- Operators lift a creasing tool out of its spindle by this piece, which also closes the hollow shank against dust.
- Datum: top face of the shank, on its axis.
- Shank: 32 mm across below its flange, thread M20 x 1.5 from the top, 13 mm deep.
- A union collar holds the shank's flange down. Its bore is 33 mm and its top lies 3 mm above the datum. The collar is put on and taken off over this piece while it stays in the shank.
- Pull: the tool's weight, up to 1.5 kg, by two fingers and a thumb.
- It is tightened once, with a spanner, and must not come loose when the tool is lifted.
- Nothing stands above it.
- Paper dust and bare hands; no paint that could flake onto the work.
- One per head, 150 a year.

The collar sets the one hard limit: nothing may be wider than 33 mm. The foot is 32 mm across and 5 mm high, so it covers the thread's mouth and still lets the collar pass.

Above the foot a cone leads to a 17 mm post. Fingers close round the post between 10 and 25 mm up, and a 20 mm disc over it gives them a lip of 1.5 mm to pull against. That is enough for 15 N.

The thread reaches 11 mm down, short of the shank's 13 mm, so the foot seats before the thread bottoms. A relief of 3 mm under the foot lets it sit flat, and 8 mm of M20 x 1.5 remain. A hexagon 9 mm across flats, above the disc, takes the spanner without spoiling the grip, and threadlocker keeps the stem from coming loose. An 8 mm tip rises through it to 45 mm.

Every form but the hexagon is round, so the piece is turned from stainless 303. Passivated, it needs no coating that could flake.

The part in CadQuery (millimetres):

```python
"""Shank stem. Closes the shank and is the grip by which the tool is lifted out."""

import math

import cadquery as cq

LEAD_IN = 0.5
STEM_THREAD = 20
STEM_THREAD_L = 11
STEM_STEPS = ((32, 5), (17, 10), (17, 25), (20, 30), (9, 35), (8, 45))  # diameter (the hexagon's 9 is across flats), and height over the shank

(foot_d, foot), (post_d, cone), (_, post), (disc_d, disc), (flats, hex_top), (tip_d, top) = STEM_STEPS

stem = (
    cq.Workplane("XZ")
    .moveTo(0, -STEM_THREAD_L)
    .lineTo(STEM_THREAD / 2 - 1, -STEM_THREAD_L)
    .lineTo(STEM_THREAD / 2, -STEM_THREAD_L + 1)
    .lineTo(STEM_THREAD / 2, -3)
    .lineTo((STEM_THREAD - 2.3) / 2, -3)
    .lineTo((STEM_THREAD - 2.3) / 2, 0)
    .lineTo(foot_d / 2, 0)
    .lineTo(foot_d / 2, foot)
    .lineTo(post_d / 2, cone)
    .lineTo(post_d / 2, post)
    .lineTo(disc_d / 2, post)
    .lineTo(disc_d / 2, disc - LEAD_IN)
    .lineTo(disc_d / 2 - LEAD_IN, disc)
    .lineTo(tip_d / 2, disc)
    .lineTo(tip_d / 2, top - 1)
    .lineTo(tip_d / 2 - 1, top)
    .lineTo(0, top)
    .close()
    .revolve(360, (0, 0, 0), (0, 1, 0))
)
hexagon = (
    cq.Workplane("XY")
    .workplane(offset=disc)
    .polygon(6, flats / math.cos(math.pi / 6))
    .extrude(hex_top - disc)
)

result = stem.union(hexagon)
```
